Design the small toothed pulley of a countershaft in a robot's wrist drive: 20 teeth of HTD 5M for a 25 mm belt. It turns on two 6801 bearings (12 x 21 x 5) round a fixed axle. From the axle's foot, the bearings lie at 2.5 to 7.5 and 33.5 to 38.5 mm, and the belt runs from 10 to 35. An aluminium wheel drives it from below with up to 9.4 N m; the wheel's web lies from 2 to 9 mm and has four narrow flats, 24.06 mm across, in an opening whose corners have a radius of 10.63 mm. A loose guide ring, 2.5 mm thick with a 25.2 mm bore, sits on top of the teeth at 36 mm. The belt pulls with up to 590 N. 400 a year.

The bearings must fit inside a pulley whose grooves reach down to 26.4 mm across, so walls are thin and I make it of C45 rather than aluminium. It is turned, then the teeth and flats are milled, and it is blackened.

The teeth run from 9 to 36 mm, 1 mm past the belt at each side. Above and below them the hub is about 25.2 mm across. Each bearing is pressed lightly into a 20.99 mm seat against a shoulder, and between the seats the bore narrows to 18 mm, which leaves about 4 mm of steel under the grooves.

Below the teeth I mill four flats, 24 mm across, for the wheel. Only 1.5 mm of wall is left there over the lower bearing, so the wheel is bonded on. A press fit would close the bearing's seat. 9.4 N m at 12.5 mm radius is 750 N over some 470 mm², or 1.6 MPa on the adhesive, and the flats back it up. The guide ring is bonded on the upper hub.

The model, in CadQuery:

```python
"""Idler pinion."""

import math
import cadquery as cq


def polar(r, angle):
    return r * math.cos(math.radians(angle)), r * math.sin(math.radians(angle))


BELT_PITCH = 5
GROOVE_DEPTH, GROOVE_ROOT, GROOVE_TIP, GROOVE_FLANK = 2.16, 1.53, 0.48, 6  # HTD 5M: depth, the two radii, and the flanks' angle


def pitch_r(teeth):
    return teeth * BELT_PITCH / math.pi / 2


def tip_r(teeth):
    return round(pitch_r(teeth) - 0.57, 2)


def groove_side(teeth):
    """One side of a groove on the x axis: the root's middle, both ends of the flank, and the middle and end of the tip's arc."""
    tip = tip_r(teeth)
    root = cq.Vector(tip - GROOVE_DEPTH + GROOVE_ROOT, 0)
    along, across = cq.Vector(*polar(1, GROOVE_FLANK)), cq.Vector(*polar(1, GROOVE_FLANK + 90))
    start = root + across * (GROOVE_ROOT + GROOVE_TIP)
    centre = start + along * (math.sqrt((tip - GROOVE_TIP) ** 2 - start.dot(across) ** 2) - start.dot(along))
    ways = across * -1, (centre.normalized() - across).normalized(), centre.normalized()
    points = [root - cq.Vector(GROOVE_ROOT, 0), root + across * GROOVE_ROOT, *(centre + way * GROOVE_TIP for way in ways)]
    return [(p.x, p.y) for p in points]


def grooves(teeth, z0, z1):
    """The belt grooves, as solids to cut away."""
    root, *left = groove_side(teeth)
    right = [(x, -y) for x, y in left]
    groove = (
        cq.Workplane("XY", origin=(0, 0, z0))
        .moveTo(*right[0])
        .threePointArc(root, left[0])
        .lineTo(*left[1])
        .threePointArc(left[2], left[3])
        .lineTo(left[3][0] + 1, left[3][1])
        .lineTo(right[3][0] + 1, right[3][1])
        .lineTo(*right[3])
        .threePointArc(right[2], right[1])
        .close()
        .extrude(z1 - z0)
        .val()
    )
    return cq.Workplane("XY").polarArray(0, 180 / teeth, 360, teeth).eachpoint(lambda loc: groove.moved(loc))


IDLER_BEARING = (12, 21, 5)
PINION_GROOVES = 20
PINION_HUB, PINION_TEETH, PINION_L, IDLER_RACES = 25.2, (9, 36), 39, (2.5, 33.5)
PINION_SEAT = IDLER_BEARING[1] / 2 - 0.005  # M7, a light press fit
PINION_PROFILE = [
    (9, 7.5),
    (PINION_SEAT, 7.5),
    (PINION_SEAT, 2.3),
    (10.8, 2),
    (11.6, 2),
    (PINION_HUB / 2, 3),
    (PINION_HUB / 2, PINION_TEETH[0]),
    (tip_r(PINION_GROOVES), PINION_TEETH[0]),
    (tip_r(PINION_GROOVES), PINION_TEETH[1]),
    (PINION_HUB / 2 - 0.02, PINION_TEETH[1]),
    (PINION_HUB / 2 - 0.02, PINION_L - 0.3),
    (PINION_HUB / 2 - 0.3, PINION_L),
    (10.8, PINION_L),
    (PINION_SEAT, PINION_L - 0.3),
    (PINION_SEAT, IDLER_RACES[1]),
    (9, IDLER_RACES[1]),
]


def hub_square(height):
    """The four flats by which the wheel drives the pinion. The wheel is bonded on them, since a press fit would close the bearing seat inside."""
    return cq.Workplane("XY").rect(24, 24).extrude(height).edges("|Z").fillet(10.6)


around_square = cq.Workplane("XY").circle(PINION_HUB / 2 + 1).extrude(PINION_TEETH[0]).cut(hub_square(PINION_TEETH[0]))

pinion = (
    cq.Workplane("XZ")
    .polyline(PINION_PROFILE)
    .close()
    .revolve(360, (0, 0, 0), (0, 1, 0))
    .cut(around_square)
    .cut(grooves(PINION_GROOVES, *PINION_TEETH))
)

result = pinion
```
